Falling dust and chips must be kept off a linear slide's screw by a lid that goes on and off by hand, 1,500 a year. Taking heights from the slide's underside and lengths from its motor end, it rests on two heads, at 32.5 to 42.5 mm and 300 to 307 mm, each with a flat top at 58.5 mm, sides that slope out from 41.4 mm wide there to a brow 43 mm wide at 53.7 mm, a neck below it narrowing to 41.8 mm at 52.2 mm, and ears 47.6 mm wide up to 48.5 mm; end walls stand at 0 and 307 mm. A carriage runs beneath: it leaves a slot on each side from 22.8 to 27 mm off centre, with its floor at 39.5 mm, its middle rises to 57.5 mm with 45° shoulders down to 48.7 mm, and the load it carries passes over at 62 mm.

One section over the whole length, with its fastening built in, suits an extrusion: 6063-T6 with 1 mm walls, sawn to 306 mm and anodised. That leaves 1 mm of play between the end walls, and there are no holes or screws.

It is 50 mm wide and 18 mm high. Lying on the heads, its top is at 59.5 mm, 2.5 mm under the load. The skirts hang in the carriage's slots with 1.2 mm inside, 2 mm outside and 2 mm below, and pass the ears with 0.2 mm each side.

A springy rib slants down and inward from each upper corner. The tips are 42.2 mm apart, so each catches about 0.4 mm under its brow. One side is hooked on and the other pressed down, and the heads' sloping sides spread the ribs. The die has to hold that gap to 0.2 mm each way. The force to snap it on is still to be tested.

The part in CadQuery (millimetres):

```python
"""Cover. Origin under its middle, level with the skirts' edges."""

import math
import cadquery as cq

PROFILE_R = 0.4  # least radius of an extrusion
COVER_L, COVER_W, COVER_H, COVER_T, COVER_R = 306, 50, 18, 1, 1.8
RIBS_APART, RIB_DROP, RIB_SLANT, RIB_R = 42.2, 5.5, 35, 0.45  # each tip passes its brow by 0.4 and just touches it; the die holds the gap to 0.2 each way, and a wide one leaves a little play


def both_sides(half):
    """The corners (y, z, radius) of a symmetric outline, from those of its +y half."""
    return half + [(-y, z, r) for y, z, r in reversed(half)]


def rounded_outline(corners):
    """A face through corners (u, v, radius)."""
    points = [(u, v) for u, v, _ in corners]
    outline = cq.Sketch().polygon(points + points[:1])
    for radius in sorted({r for _, _, r in corners if r}):
        chosen = [(u, v) for u, v, r in corners if r == radius]
        outline = (
            outline.reset()
            .vertices()
            .filter(lambda p: any(math.dist(p.toTuple()[:2], c) < 1e-6 for c in chosen))
            .fillet(radius)
        )
    return outline.reset()


def cover_corners():
    """A springy rib slants down and inward from each upper corner."""
    skirt_in, under, r = COVER_W / 2 - COVER_T, COVER_H - COVER_T, PROFILE_R
    sin, cos, half = math.sin(math.radians(RIB_SLANT)), math.cos(math.radians(RIB_SLANT)), COVER_T / 2
    tip = [(RIBS_APART / 2 + half * (1 - sin - side * cos), under - RIB_DROP + half * (side * sin - cos), RIB_R) for side in (1, -1)]
    root = [(skirt_in, z + (skirt_in - y) * cos / sin, r) for y, z, _ in tip]
    return both_sides([
        (skirt_in, under, COVER_R - COVER_T), root[0], *tip, root[1],
        (skirt_in, 0, r), (COVER_W / 2, 0, r), (COVER_W / 2, COVER_H, COVER_R),
    ])


result = (
    cq.Workplane("YZ")
    .placeSketch(rounded_outline(cover_corners()))
    .extrude(COVER_L / 2, both=True)
)
```
